We need a rear closure for the heated, dark chamber of a microplate reader, 400 a year. It also keeps the two side walls square to each other.

Datum: x from the chamber's centre line, z up from the deck's top face. The side walls end in one plane, at x ±148 to ±154.35, with M3 threads at x ±151.2, z -1.3 and 43.7. The deck's edge, z -6.35 to 0, is flush with them. The cold bench above, z 70.7 to 77.05, stops 0.3 mm short of that plane, and an insulating gap lies below it. From z 77.05 up, a connector bracket stands behind the bench.

Inside, a moving motor passes 1.6 mm from the plane. Foam will be glued on outside. If the instrument lies on its side in freight, about 27 N pushes the side walls over at this end. The chamber runs at up to 55 °C.

With a motor passing 1.6 mm away, nothing may stand inward, so the wall is a flat sheet without flanges, and its screws go in from outside. Two screws in each side wall, 45 mm apart, stop that wall from pivoting against the sheet. The sideways 27 N over 312.4 x 1.52 mm gives 0.06 MPa in shear, so thin 5052 sheet is enough.

The sheet measures 312.4 x 83.4 mm. It laps 1.8 mm past each side wall and 1 mm below the deck, which covers the joints against light. At the top it overlaps the bench's edge by 5.3 mm and stops 1 mm under the connector bracket. The 0.3 mm gap to the bench stays open, so the warm sheet doesn't carry heat into it.

It is laser-cut and anodised black against reflections. Without screw holes the sheet can't be fastened, so it has four of 3.4 mm over the M3 threads, at x ±151.2, z -1.3 and 43.7, which is y 160 and 205 in the model. They leave 3.3 mm of sheet to the side edges.

The model, in OpenSCAD:

```openscad
// Rear wall, drawn flat: y is the height, with the deck's top face at y = 161.3.
// The outer face is at z = 0, and z runs into the chamber.

$fn = 96;

PLATE = 6.35;
SHEET = 1.52;
CARRIER_TOP = 200;
GUIDE_H = 13;
BENCH_Z = 232;
CHAMBER_X = 148;
BENCH_TOP = BENCH_Z + PLATE;
CARRIER_Z = CARRIER_TOP - PLATE;
BEAM_TOP = CARRIER_Z - GUIDE_H;
DECK_TOP = BEAM_TOP - PLATE - GUIDE_H;
DECK_Z = DECK_TOP - PLATE;
WALL_X = CHAMBER_X + PLATE / 2;
SCREWS_Y = [160, 205];
SCREW_HOLE = 3.4;

module rect(x0, x1, y0, y1, r) {
    offset(r = r)
        translate([x0 + r, y0 + r])
            square([x1 - x0 - 2 * r, y1 - y0 - 2 * r]);
}

linear_extrude(height = SHEET)
    difference() {
        rect(-WALL_X - 5, WALL_X + 5, DECK_Z - 1, BENCH_TOP - 1, 2);
        // Clearance holes for the M3 screws into the side walls
        for (x = [-WALL_X, WALL_X], y = SCREWS_Y)
            translate([x, y])
                circle(d = SCREW_HOLE);
    }
```
